A pallet wrapper is led by a tiller that swings on its steering yoke. Two equal side plates link the tiller's front mounting plate to the pivot. Datum is the pivot, with the tiller upright.

- Pivot pin: 16 mm.
- A 12 mm pin fixed in the yoke stands 56 mm from the pivot, 55 degrees above the horizontal, to the rear. It must limit the tiller's swing to 56 degrees, forward and down from upright.
- The mounting plate is 4.8 mm thick. Its front face lies 71 mm ahead of the pivot, and it spans heights of 30 to 190 mm.
- A 12.7 mm spring post stands 38 mm ahead and 42 mm up, on one side only.
- An operator may lean on the tiller's top end with 250 N, 946 mm from the pivot.
- 3,000 plates a year.

Stopping the tiller is the hard duty. The operator's 250 N makes 236 N m, which is 4.2 kN at the stop pin's 56 mm radius, or 2.1 kN a plate. In 4.76 mm S235 the pin bears with 2,100 / (12 x 4.76) = 37 MPa.

I cut the stops into the plate itself: a curved slot, 12.6 mm wide, whose two ends meet the pin after 56 degrees. No separate stops need welding or setting. About 12 mm of metal remains beyond the slot's lower end, which takes the downward push.

The front edge is straight from 30 to 190 mm, so it welds along the whole mounting plate. A separate flat plate is simpler than folding so deep a shoe from one sheet. The outline then narrows toward the top.

Both plates have the spring post's hole, though only one uses it. That keeps them identical, so one laser program serves both sides.

The model, in FreeCAD:

```python
"""Shoe cheek. Welded to the web, as the shoe is too deep to fold"""

import math
import FreeCAD as App
import Part
from FreeCAD import Vector

T5 = 4.76
ROD = 12.7
PIN_PLAY = 0.3  # a pin in a cut hole
TILLER_DOWN = 56
TILLER_STOP_R = 56
TILLER_STOP_ANGLE = 55
SHOE_FOOT = 30
SHOE_TOP = 190
SHOE_POST = (-38, 42)
TILLER_T = 31.75
TILLER_Y = -50
X = Vector(1, 0, 0)


def polar(r, angle, centre=Vector(0, 0, 0)):
    return centre + Vector(0, r * math.cos(math.radians(angle)), r * math.sin(math.radians(angle)))


def outline(points):
    """Lines through (y, z) or (y, z, corner radius)."""
    spots, runs = [Vector(0, p[0], p[1]) for p in points], []
    for k, p in enumerate(points):
        spot = spots[k]
        if len(p) < 3:
            runs.append((spot, None, spot))
            continue
        a = (spots[k - 1] - spot).normalize()
        b = (spots[(k + 1) % len(spots)] - spot).normalize()
        half = a.getAngle(b) / 2
        start = spot + a * (p[2] / math.tan(half))
        end = spot + b * (p[2] / math.tan(half))
        middle = spot + (a + b).normalize() * (p[2] * (1 / math.sin(half) - 1))
        runs.append((start, Part.Arc(start, middle, end).toShape(), end))
    edges = []
    for k, (_, arc, end) in enumerate(runs):
        if arc:
            edges.append(arc)
        edges.append(Part.LineSegment(end, runs[(k + 1) % len(runs)][0]).toShape())
    return Part.Face(Part.Wire(edges))


def arc_slot(r, start, end, width):
    """A slot along an arc, between two angles."""
    w, edges = width / 2, []
    for radius, a, b, way in ((r + w, start, end, 90), (r - w, end, start, -90)):
        edges.append(Part.Arc(*(polar(radius, t) for t in (a, (a + b) / 2, b))).toShape())
        here, across = polar(radius, b), polar(2 * r - radius, b)
        edges.append(Part.Arc(here, polar(w, b + way, polar(r, b)), across).toShape())
    return Part.Face(Part.Wire(edges))


def hole(d, y, z):
    return Part.makeCylinder(d / 2, T5 + 2, Vector(-1, y, z), X)


SHOE_FRONT = TILLER_Y - TILLER_T / 2 - T5

rim = TILLER_STOP_R + 16
cheek = outline([(SHOE_FRONT, SHOE_FOOT), (-30, SHOE_FOOT), (-22, -26, 22), (rim, -18, 14), (rim, 54, 50), (-15, SHOE_TOP, 14), (SHOE_FRONT, SHOE_TOP)]).extrude(X * T5)
cheek = cheek.cut(hole(16 + PIN_PLAY, 0, 0))
cheek = cheek.cut(arc_slot(TILLER_STOP_R, TILLER_STOP_ANGLE - TILLER_DOWN + 0.3, TILLER_STOP_ANGLE - 0.3, 12.6).extrude(X * T5))  # its ends are the tiller's stops
cheek = cheek.cut(hole(ROD + PIN_PLAY, *SHOE_POST))

result = cheek
Part.show(result)
```
